- Carries the video antenna at the tail of a quadcopter, pointing back and up at about 45°.
- Datum: midway between two standoffs, at the underside of the roof plate that lies on them; sizes in mm.
- Standoffs at x ±9.5. Their top 4.2 is a knurled collar, 6 across, with a 0.5 chamfer at the top; below it they are 5 across.
- It goes on from above before the roof is fitted, and should stay put without screws.
- The antenna's SMA bulkhead has a 1/4-36 thread. Its cable leaves forward, into the bay.
- The roof ends about 5 behind the standoffs and is notched between them.
- In a crash the antenna is hit first, and neither it nor the standoffs should break.
- 500 a year, used outdoors.

A crash decides the material: TPU bends with the antenna and springs back. It also grips, so no screws are needed. Two rings, 8.5 mm across at the foot, have 5.7 mm bores that stretch by 0.3 mm over the collars. At the top each bore closes to a 4.9 mm lip, which seats on the standoff's chamfer. The roof then keeps the mount from rising.

Behind the rings a wall, 2 mm thick, slopes at 45° and has a 6.5 mm hole for the bulkhead. Under the wall is a room, 11 mm wide and open to the front, for the connector's inner end and its cable.

The part is moulded upright and parted at its foot. The outside has 1° of draft and the room's sides 3°. One core forms the room and both bores, and meets the cavity in the antenna hole, so that hole needs no slide.

The model, in CadQuery:

```python
"""Antenna mount. The origin is midway between the standoffs at the mount's foot, 7.6 mm below the underside of the roof; -y points back."""

import math
import cadquery as cq

TAIL_POST = (9.5, -93.5)
LEAD_IN = 0.4  # at the mouths of the bores
SMA_D = 6.5  # SMA bulkhead, 1/4-36
COLLAR_D = 6
DRAFT, ROOM_DRAFT = 1, 3  # moulded, as the shop can't print TPU
RING_D, GRIP_TIGHT = 8.5, 0.3  # the rings stretch over the collars: about 70 N pushes a holder on
GRIP_D = COLLAR_D - GRIP_TIGHT
LIP_D, LIP_LAND = 4.9, 0.25  # the mount's lips seat on the standoffs' chamfers, where the top plate keeps them
MOUNT_H, MOUNT_WALL, MOUNT_SLOPE, MOUNT_REACH = 7.6, 2, 45, -11
MOUNT_RIDGE_Y, MOUNT_RIDGE_W, MOUNT_BEVEL = -4.2, 1.6, 0.6
MOUNT_WIDE, MOUNT_NARROW, MOUNT_ROOM, SMA_DOWN = 22, 17, 11, 4.6
MOUNT_FACE = cq.Plane(
    origin=(0, MOUNT_RIDGE_Y, MOUNT_H),
    xDir=(1, 0, 0),
    normal=(0, -math.sin(math.radians(MOUNT_SLOPE)), math.cos(math.radians(MOUNT_SLOPE))),
)


def pair(x, y):
    return [(x, y), (-x, y)]


def mount_room():
    """The room for the SMA bulkhead and its cable: under the slanted wall, and open to the bay."""
    ridge, slope = MOUNT_RIDGE_Y + MOUNT_RIDGE_W, math.radians(MOUNT_SLOPE)
    under = MOUNT_H + MOUNT_RIDGE_W * math.tan(slope) - MOUNT_WALL / math.cos(slope)
    foot, lean = ridge - under / math.tan(slope), (MOUNT_H - under) * math.tan(math.radians(ROOM_DRAFT))
    profile = (
        cq.Workplane("YZ")
        .polyline([(foot, 0), (RING_D, 0), (RING_D, MOUNT_H), (ridge + lean, MOUNT_H), (ridge, under)])
        .close()
        .extrude(MOUNT_ROOM, both=True)
    )
    return (
        cq.Workplane("XY")
        .center(0, MOUNT_REACH / 2)
        .rect(MOUNT_ROOM, RING_D - MOUNT_REACH)
        .extrude(MOUNT_H, taper=ROOM_DRAFT)
        .intersect(profile)
    )


def grip_bores(height, lip=False):
    """Both bores of a holder, each with a lead-in below."""
    bore, neck = GRIP_D / 2, LIP_D / 2
    top = [(bore, height - LIP_LAND - bore + neck), (neck, height - LIP_LAND), (neck, height)] if lip else [(bore, height)]
    return (
        cq.Workplane("XZ", origin=(TAIL_POST[0], 0, 0))
        .polyline([(0, 0), (bore + LEAD_IN, 0), (bore, LEAD_IN), *top, (0, height)])
        .close()
        .revolve(360, (0, 0), (0, 1))
        .mirror("YZ", union=True)
    )


mount = (
    cq.Workplane("XY")
    .polyline([(-MOUNT_WIDE / 2, 0), (-MOUNT_NARROW / 2, MOUNT_REACH), (MOUNT_NARROW / 2, MOUNT_REACH), (MOUNT_WIDE / 2, 0)])
    .close()
    .extrude(MOUNT_H, taper=DRAFT)
    .cut(cq.Workplane(MOUNT_FACE).rect(2 * MOUNT_WIDE, 2 * MOUNT_WIDE).extrude(MOUNT_WIDE))
    .faces(cq.selectors.ParallelDirSelector(MOUNT_FACE.zDir))
    .edges("not |X")
    .chamfer(MOUNT_BEVEL)
)
rings = cq.Workplane("XY").pushPoints(pair(TAIL_POST[0], 0)).circle(RING_D / 2).extrude(MOUNT_H, taper=DRAFT)
sma_hole = cq.Workplane(MOUNT_FACE).center(0, -SMA_DOWN).circle(SMA_D / 2).extrude(-MOUNT_WALL)

result = mount.union(rings).cut(mount_room()).cut(sma_hole).cut(grip_bores(MOUNT_H, lip=True))
```
